One runner of a car seat is screwed down on this part, which bridges two upright steel walls of a test fixture, 730 mm apart between faces. The runner's foot is 40 mm wide and 6 mm thick, and takes two M10 × 20 screws on its centreline, 59 and 695 mm behind the front wall's inner face. The runner must sit level with the walls' top edges. Seat and dummy weigh up to 150 kg and are accelerated upward at 5 m/s², which puts 1.1 kN on each runner; assume it may all come on one screw. The space under the runner is closed in, so no spanner reaches there. 48 are made a year.

No spanner fits below, so the threads must be in the bearer itself. That settles the thickness: in 15 mm plate the 20 mm screw, less the runner's 6 mm, engages 14 mm and does not come out underneath.

The bending is mild because the screws lie near the walls. With 1.1 kN on the front one, 59 mm from the end, the moment is 1,100 × 59 × 671 / 730 = 60 N m. Across the hole the section is 50 × 15 mm, so the stress is 32 MPa, low for S235.

The width of 60 mm leaves 10 mm beside the runner on each side. The strip is laser-cut, 730 mm long to fill the bay, and its ends are welded to the walls. Both M10 holes are tapped after welding, so spatter cannot spoil their threads.

The model, in CadQuery:

```python
"""Bearer."""

import cadquery as cq

STEEL_T = 10
WALL_YS = (-600, 140)
BEARER_W, BEARER_T = 60, 15
SEAT_Y = -520
RUNNER_BOLTS = (-16, 620)
BOLT_D = 10

BAY = WALL_YS[1] - WALL_YS[0] - STEEL_T
BEARER_HOLES = [(0, SEAT_Y + y - WALL_YS[0] - STEEL_T / 2) for y in RUNNER_BOLTS]

result = (
    cq.Workplane("XY")
    .box(BEARER_W, BAY, BEARER_T, centered=(True, False, False))
    .pushPoints(BEARER_HOLES)
    .circle(BOLT_D / 2)
    .cutThruAll()
)
```
